In a tightening spindle, a hollow output shaft slides 50 mm inside a turning sleeve and is pushed out by a long coil spring. One piece has to seat that spring, keep it straight and stop the shaft. Take the stop face as datum.

- The spring is 10 mm inside and 13.2 mm outside, 126 mm long at rest and 76 mm when pressed; it pushes with up to 89 N.
- The shaft's rear end lies 50 mm ahead at rest and meets the stop face when fully in. Its bore is 14 mm wide and 76 mm deep.
- The sleeve is 26.7 mm across its spline tips. A 3 mm spring pin crosses it 3 mm behind the datum and must take the thrust.
- A shim ring, 19 by 26 mm, bears 6 mm behind the datum.
- Greased; 800 a year.

A 126 mm spring this slim would bow, so it needs a core along its way. A 9 mm pin leaves 0.5 mm all round inside the coils. It is 62 mm long: at rest it still reaches 12 mm into the shaft, and with the shaft fully in it stays 14 mm short of the bore's floor. Its tip has a 1.5 mm chamfer to enter the coils.

The flange behind it does three jobs. At 26 mm it passes the sleeve's spline tips, and its front face seats the spring and stops the shaft. Its 6 mm thickness reaches the shim and leaves 1.5 mm of steel on each side of the cross hole.

Loads are low, so free-cutting steel serves. Pin and flange are turned from one bar in stages, with the thin pin cut while its root is still thick.

The part in build123d (millimetres):

```python
"""Spring guide. Its origin lies in the pin's tip, with z toward the front; the stop face, the brief's datum, is at z = -62."""

from math import cos, hypot, radians, sin, tan
from build123d import *

EDGE = 0.4  # lead-in on ends and shoulders
GUIDE_D, GUIDE_L, GUIDE_FLANGE_D, GUIDE_FLANGE_T = 9, 62, 26, 6
CROSS_PIN = (1.8, 3, 36)  # bore, outside and length of the spring pin, which takes the thrust


def polar(r, angle):
    return r * cos(radians(angle)), r * sin(radians(angle))


def profile(start, *steps, bore=False, edge=EDGE, ends=(EDGE, EDGE)):
    """Corners (diameter, z) of a turned surface, from its front to its rear. A step is (diameter, z where it ends),
    with two diameters for a cone. Every corner that stands proud is chamfered; an end of 0 is left sharp."""
    way, corners, z = (-1 if bore else 1), [], start
    steps = [(*(d if isinstance(d, tuple) else (d, d)), end) for d, end in steps]
    for k, (front, rear, end) in enumerate(steps):
        before = ends[0] if k == 0 else min(edge, way * (front - steps[k - 1][1]) / 2) * (z - end > 2 * edge)
        after = ends[1] if k == len(steps) - 1 else min(edge, way * (rear - steps[k + 1][0]) / 2)
        corners += [(front - 2 * way * before, z), (front, z - before)] if before > 0.09 else [(front, z)]
        corners += [(rear, end + after), (rear - 2 * way * after, end)] if after > 0.09 else [(rear, end)]
        z = end
    return [c for k, c in enumerate(corners) if k == 0 or hypot(c[0] - corners[k - 1][0], c[1] - corners[k - 1][1]) > 1e-6]


def half(corners, plane=Plane.XZ):
    """The half section between a profile and the axis."""
    with BuildSketch(plane) as sketch:
        with BuildLine():
            Polyline((0, corners[0][1]), *[(d / 2, z) for d, z in corners], (0, corners[-1][1]), close=True)
        make_face()
    return sketch.sketch


def holes(plane, spots, d, depth, point=False):
    """Holes into the face that `plane` lies in; point: they end in a drill's cone."""
    corners = [(0, 0), (d / 2, 0), (d / 2, -depth), (0, -depth - point * d / 2 * tan(radians(20)))]
    hole = Solid.revolve(Face(Wire.make_polygon([(r, 0, z) for r, z in corners])), 360, Axis.Z)
    return [plane.location * Pos(*spot) * hole for spot in spots]


def side_face(r, z=0, angle=0):
    """A plane square to a radius; its x runs round the axis and its y along it."""
    return Plane((*polar(r, angle), z), x_dir=(*polar(1, angle + 90), 0), z_dir=(*polar(1, angle), 0))


Z_CROSS_PIN = -GUIDE_FLANGE_T / 2
GUIDE_OUTSIDE = profile(0, (GUIDE_D, -GUIDE_L), (GUIDE_FLANGE_D, -GUIDE_L - GUIDE_FLANGE_T), ends=(1.5, EDGE))

with BuildPart() as part:
    revolve(half(GUIDE_OUTSIDE))
    add(holes(side_face(GUIDE_FLANGE_D, Z_CROSS_PIN - GUIDE_L), [(0, 0)], CROSS_PIN[1], 2 * GUIDE_FLANGE_D), mode=Mode.SUBTRACT)

result = part.part
```
